An inductive displacement sensor follows a falling mass through its moving core. The part wanted here connects that core to an arm on the mass. Heights are from the arm's underside.

- The arm is 22 mm high and has a vertical 5.03 mm hole. A set screw grips the part from the side.
- The core's lower end is at 230 mm. It is 6.4 mm in diameter, weighs 17 g, and has an M4 thread 11 mm deep.
- Core and part move inside an 8.5 mm bore without touching it.
- The part must not disturb the sensor's magnetic field.
- The core's height must be adjustable when the sensor is zeroed.
- The greatest acceleration is 75 g, along the axis.
- The space below the arm is free for 200 mm.

One piece a year, for use indoors.

The sensor's field rules out ordinary steel, so I use drawn 316 stainless rod, which is practically non-magnetic. At 5 mm it fits the arm's hole as bought and stays inside the core's diameter.

The rod is 370 mm long: 230 mm up to the core and 140 mm below the arm. The lower part lets it slide upward in the arm when the core is zeroed.

Buckling is the load to check. The core and the 208 mm of rod above the arm weigh about 50 g, which makes 37 N at 75 g. A 5 mm steel rod fixed at one end buckles at about 340 N over that length.

Only the ends need work. The upper end is turned to an M4 stud 8 mm long, with a 2.9 mm relief next to the shoulder, so that the core seats squarely. The lower end has a 0.5 mm chamfer.

CAD program (build123d, mm):

```python
"""Core rod. Its lower end is z = 0, which lies 140 below the arm's underside."""

from build123d import *

LEAD_IN = 0.5
THREAD_LEAD = {4: 0.5, 8: 0.8, 12: 1.2}
RELIEF = {4: (2.9, 1.5), 12: (9.4, 4)}  # DIN 76 short run-outs: diameter, length
CORE_ROD_D = 5
CORE_ROD_L = 370
CORE_STUD = 8
LOW = (Align.CENTER, Align.CENTER, Align.MIN)
HIGH = (Align.CENTER, Align.CENTER, Align.MAX)

relief_d, relief_l = RELIEF[4]
with BuildPart() as rod:
    Cylinder(CORE_ROD_D / 2, CORE_ROD_L, align=LOW)
    chamfer(rod.edges().sort_by(Axis.Z)[0], LEAD_IN)
    with Locations((0, 0, CORE_ROD_L + CORE_STUD)):
        Cylinder(relief_d / 2, CORE_STUD, align=HIGH)
        Cylinder(4 / 2, CORE_STUD - relief_l, align=HIGH)
    chamfer(rod.edges().group_by(Axis.Z)[-1], THREAD_LEAD[4])

result = rod.part
```
